- When a wafer stage rises out of its seat, a gap opens beneath it. This part keeps fingers and loose dies out.
- Datum: stage axis and the underside of the stage's 150 rim, at rest.
- Under the rim is a foot, 144.7 across and 10 high. It has M3 threads at z −5, 6° and 120° to either side of the rear.
- The seat round the stage has a 153 bore; its lip ends at z 20.
- The user lifts the stage by 10 to 70. It can overrun downward by about 4.2 (estimate).
- Bearing flanges below reach up to z −52.
- A drive belt runs out to the rear at z −34.5 to −25.5. Its two runs lie 19 to 23.5 from the middle where they leave the stage's outline.
- No load beyond a touch. Open wafers stand above, so nothing may flake.
- Needed: 60 a year.

Height is set from both ends. At a lift of 70 the lower edge must still be inside the seat. A skirt 46 high would end at 70 − 46 = 24, which is 4 above the lip, and small dies could slide in under it. So it is 51 high, and its edge comes to 70 − 51 = 19, 1 below the lip. In a downward overrun it reaches −51 − 4.2 = −55.2, which is 3.2 too low for bearing flanges at −52. The lift's designer is therefore asked to sink the flanges 4.3 into their plate, to z −56.3, which leaves 1.1 under the skirt. Much deeper won't do, since the bearings' lower ends go down with the flanges: in an upward overrun the carriage below then stops about 1.1 short of them.

It is a strip of 1.5 mm stainless 304, laser-cut flat and then rolled. Bare stainless has no coat to flake over the wafers. At 148 outside it has 2.5 all round in the seat, enough for low screw heads.

The seam at the rear stays open by 1°, about 1.3 mm, so the 145 bore can close onto the 144.7 foot. A screw on either side holds each end, and two more hold the front.

Two slots, 10 wide and 37 high, are open at the bottom and let the belt through with about 2.5 to spare on each side. Above a lift of 34 their tops show over the lip, so small dies could still enter there. So could a fingertip: at a lift of 70 each opening is 10 wide and 36 high, and its top shears past the lip as the stage comes down. The two start keys must be held while the stage rises. The designer of the controls is therefore asked to wire the way down through both keys as well, so that the stage stops as soon as either is let go.

The model, in CadQuery:

```python
"""Stage skirt."""

import cadquery as cq

CLEAR = {3: 3.4, 4: 4.5, 5: 5.5, 6: 6.6, 8: 9}
SIDES = (-1, 1)
SHEET = 1.5
SKIRT_BORE, SKIRT_H, SKIRT_LAP, SKIRT_SEAM, SKIRT_ARC = 145, 51, 10, 90, 359  # the seam lies at the rear
SKIRT_SCREWS = [SKIRT_SEAM + s * turn for s in SIDES for turn in (6, 120)]
SKIRT_SLOTS, SKIRT_SLOT_W, SKIRT_SLOT_H = [SKIRT_SEAM + s * 17 for s in SIDES], 10, 37  # the belt runs through these

rim = SKIRT_BORE / 2 + SHEET
skirt = (
    cq.Workplane("XZ")
    .moveTo(rim - SHEET, -SKIRT_H)
    .rect(SHEET, SKIRT_H, centered=False)
    .revolve(SKIRT_ARC, (0, 0, 0), (0, 1, 0))
    .rotate((0, 0, 0), (0, 0, 1), SKIRT_SEAM + 180 - SKIRT_ARC / 2)
)

slot = (
    cq.Workplane("YZ", origin=(rim, 0, -SKIRT_H))
    .slot2D(2 * SKIRT_SLOT_H, SKIRT_SLOT_W, 90)
    .extrude(-2 * SHEET)
)
for a in SKIRT_SLOTS:
    skirt = skirt.cut(slot.rotate((0, 0, 0), (0, 0, 1), a))

screw = (
    cq.Workplane("YZ", origin=(rim, 0, -SKIRT_LAP / 2))
    .circle(CLEAR[3] / 2)
    .extrude(-2 * SHEET)
)
for a in SKIRT_SCREWS:
    skirt = skirt.cut(screw.rotate((0, 0, 0), (0, 0, 1), a))

result = skirt
```
